Two upright posts carry the display and head of a lobby robot. This member ties them together and keeps them parallel; three sit at different heights, so 15 are needed a year.

The posts' inner faces are parallel and 270 mm apart. Each post is 20 mm thick there and has a 6.6 mm through hole, centred 10 mm behind the post's front face. A plate closes the frame 40 mm behind that front face and takes its racking.

Cable clamps will be stuck to the front of the member, 109 mm either side of the middle. They need a flat, 12 mm high and 45 mm long, flush with the posts' fronts.

The worst load is 120 N along the member, from a sideways push on the head. Dry indoor air.

A plain length of 20 mm square bar is enough: aluminium 6061-T6, sawn square to 270 mm and tapped M6 in the centre of each end.

The section follows from its neighbours. With the post holes 10 mm behind the front face, a 20 mm bar comes flush with the posts, and its face takes the 12 mm clamps. It leaves 20 mm free in front of the rear plate.

The threads are 18 mm deep, so an M6 x 35 screw through the 20 mm post engages by 15 mm. About 7 mm of metal stays round each thread. The screw pulls the full square end against the post, and that keeps the posts parallel.

Strength doesn't govern: 120 N along the bar is about 0.3 MPa at the threaded section.

CAD program (build123d, mm):

```python
"""Crossbar."""

from build123d import *

CROSSBAR_THREAD = 18
POST_X = 145
POST_W = 20
CROSSBAR = 20
THREAD_PITCH = {3: 0.5, 4: 0.7, 5: 0.8, 6: 1, 8: 1.25}
FRAME_X = POST_X - POST_W / 2


def drilled(plane, points, d, depth):
    """Plain bores that go in from a plane, against its normal."""
    return [plane.location * Pos(*p, -depth) * Solid.make_cylinder(d / 2, depth) for p in points]


def tapped(plane, points, m, depth):
    """Blind threads, with the drill's run-out under them."""
    core, deeper = m - THREAD_PITCH[m], depth + 3 * THREAD_PITCH[m]
    return drilled(plane, points, m, depth) + drilled(plane, points, round(core, 1), deeper)


with BuildPart() as bar:
    Box(CROSSBAR, CROSSBAR, 2 * FRAME_X)
    add(tapped(Plane.XY.offset(FRAME_X), [(0, 0)], 6, CROSSBAR_THREAD) + tapped((-Plane.XY).offset(FRAME_X), [(0, 0)], 6, CROSSBAR_THREAD), mode=Mode.SUBTRACT)

result = bar.part
```
